- Carries a wire feeder over the elbow of a welding robot.
- Datum: middle of the elbow's screw row; x forward, y left, z up from its flat top.
- Elbow: four M8 threads, 18 deep, at x = 0, y = ±15 and ±45. The flat top reaches 126 mm back.
- Feeder: its seat's origin lies at x = −55, z = 48, tilted nose-up by 30°. In the seat's plane, M6 bolts with nuts at (−64, −128), (−56, 48), (−20, −128) and (−20, 48). Its foot spans x −78 to −8 and y −139 to 57; a water coupling overhangs to y = −194.
- Beyond y = −140 the lower arm passes: stay within 60 mm behind the origin there.
- Load: 10 kg with hoses, centred 100 mm above the seat's origin, square to the seat; 3 g in any direction.
- Spatter, water.
- 600 a year.

The seat is tilted, and stands close over the elbow. One strip of 5 mm S355 gets there with two bends: up by 60°, then back by 90°, both on a 10 mm inside radius. It is laser cut, bent and powder coated.

- The foot is 114 mm wide. Its 9 mm holes end only 7 mm from the bend, which could pull them oval, so they are drilled after bending.
- The load's centre lies 105 mm behind the screw row and 135 mm above it, so 171 mm away. The worst moment is 10 × 9.81 × 3 × 0.171 m = 50 N m. Through the four holes 78 mm of width remain, so the stress is 50,000 / (78 × 5² / 6) = 154 MPa, against a yield of 355.
- The shelf runs 80 mm back from the origin, past the feeder's foot. Its lower rear edge clears the elbow's top by 4 mm.
- A wing reaches out to y = −215, under the water coupling. It is cut back to 56 mm behind the origin, where the lower arm passes.

The part in FreeCAD (millimetres):

```python
"""Feeder bracket. Its origin lies on the elbow's flat top at the foot's front edge, 14 mm in front of the screw row."""

import math
import FreeCAD as App
import Part
from FreeCAD import Vector

CLEAR = {3: 3.4, 4: 4.5, 5: 5.5, 6: 6.6, 8: 9, 10: 11, 12: 13.5, 16: 18}


def polar(r, angle, centre=(0, 0)):
    return centre[0] + r * math.cos(math.radians(angle)), centre[1] + r * math.sin(math.radians(angle))


SHELF_SCREWS = [(186, y) for y in (-45, -15, 15, 45)]
SHELF_T, SHELF_R, SHELF_TILT = 5, 10, 30
SHELF_START, SHELF_FOOT, SHELF_RISER, SHELF_DEPTH = 200, 25.7, 35.7, 80  # the foot's front edge, in the same x as SHELF_SCREWS; the straight lengths of foot and riser; the shelf's rear edge, behind the feeder's origin
SHELF_BEND_END, SHELF_FRONT = 4, 7  # the upper bend's end and the shelf's front edge, behind the feeder's origin
SHELF_HALF, SHELF_REACH, SHELF_CORNER, WING_DEPTH = 60, 215, 30, 56  # the wing is cut back to pass the lower arm at the rear stop
FEEDER_SCREWS = [(-64, -128), (-56, 48), (-20, -128), (-20, 48)]  # from the feeder's origin


def outline(circles):
    """The face inside a string laid round the circles."""
    following = circles[1:] + circles[:1]
    spans = []
    for (x0, y0, r0), (x1, y1, r1) in zip(circles, following):
        out = math.degrees(math.atan2(y1 - y0, x1 - x0) - math.acos((r0 - r1) / math.hypot(x1 - x0, y1 - y0)))
        spans.append((Vector(*polar(r0, out, (x0, y0)), 0), Vector(*polar(r1, out, (x1, y1)), 0)))
    edges = []
    for (start, end), (leave, _), (x, y, r) in zip(spans, spans[1:] + spans[:1], following):
        centre = Vector(x, y, 0)
        towards = (end - centre) + (leave - centre)
        middle = centre + towards * (abs(r) / towards.Length)
        edges += [Part.LineSegment(start, end).toShape(), Part.Arc(end, middle, leave).toShape()]
    return Part.Face(Part.Wire(edges))


def flat_piece(circles, thickness, d, spots):
    """A blank with a set of holes."""
    piece = outline(circles).extrude(Vector(0, 0, thickness))
    return piece.cut([Part.makeCylinder(d / 2, thickness + 2, Vector(x, y, -1)) for x, y in spots])


def folded(place, legs, thickness, radius, width):
    """A bent strip, width to each side of place's xy plane; legs are (straight length, bend that follows, + to the left). It starts along x with its metal on the left."""
    here, heading, right, left = Vector(0, thickness / 2, 0), 0, [], []
    for length, bend in legs:
        along, across = Vector(*polar(1, heading), 0), Vector(*polar(1, heading + 90), 0)
        end = here + along * length
        centre = end + across * math.copysign(radius + thickness / 2, bend)
        half = App.Rotation(Vector(0, 0, 1), bend / 2)
        full = App.Rotation(Vector(0, 0, 1), bend)
        for edges, shift in ((right, across * (-thickness / 2)), (left, across * (thickness / 2))):
            edges.append(Part.LineSegment(here + shift, end + shift).toShape())
            if bend:
                arm = end + shift - centre
                edges.append(Part.Arc(end + shift, centre + half.multVec(arm), centre + full.multVec(arm)).toShape())
        here, heading = centre + full.multVec(end - centre), heading + bend
    across = Vector(*polar(thickness / 2, heading + 90), 0)
    first = Part.LineSegment(Vector(0, thickness, 0), Vector(0, 0, 0)).toShape()
    last = Part.LineSegment(here - across, here + across).toShape()
    face = Part.Face(Part.Wire(right + [last] + left[::-1] + [first]))
    strip = face.translated(Vector(0, 0, -width)).extrude(Vector(0, 0, 2 * width))
    return strip.transformed(place.toMatrix())


def shelf_place():
    """The top of the shelf under the feeder's origin, in the bracket's frame."""
    rise = 90 - SHELF_TILT
    x, z = polar(SHELF_R + SHELF_T, 270 - rise, (-SHELF_FOOT, SHELF_T + SHELF_R))
    x, z = polar(SHELF_R, 180 + SHELF_TILT, polar(SHELF_RISER, 180 - rise, (x, z)))
    x, z = polar(SHELF_R + SHELF_T, 90 + SHELF_TILT, (x, z))
    tilted = App.Placement(Vector(x, 0, z), App.Rotation(Vector(0, 1, 0), -SHELF_TILT))
    return tilted * App.Placement(Vector(SHELF_BEND_END, 0, 0), App.Rotation())


SHELF_LEGS = [(SHELF_FOOT, 90 - SHELF_TILT), (SHELF_RISER, -90), (SHELF_FRONT - SHELF_BEND_END, 0)]
SHELF = [(-SHELF_FRONT - 3, SHELF_HALF - 3, 3), (3 - SHELF_DEPTH, SHELF_HALF - 3, 3), (6 - SHELF_DEPTH, -133, 6), (-6 - WING_DEPTH, -145, -6), (10 - WING_DEPTH, 10 - SHELF_REACH, 10), (-SHELF_FRONT - SHELF_CORNER, SHELF_CORNER - SHELF_REACH, SHELF_CORNER)]
SHELF_CUTS = [Part.makeCylinder(CLEAR[8] / 2, SHELF_T + 2, Vector(x - SHELF_START, y, -1)) for x, y in SHELF_SCREWS]

# the strip's x runs to the rear, its y up
upright = App.Placement(Vector(0, 0, 0), App.Rotation(Vector(0, 1, 1), 180))
bracket = folded(upright, SHELF_LEGS, SHELF_T, SHELF_R, SHELF_HALF - 3)
shelf = flat_piece(SHELF, SHELF_T, CLEAR[6], FEEDER_SCREWS)
under = shelf_place() * App.Placement(Vector(0, 0, -SHELF_T), App.Rotation())
bracket = bracket.fuse(shelf.transformed(under.toMatrix())).removeSplitter()
bracket = bracket.cut(SHELF_CUTS)

result = bracket
Part.show(result)
```
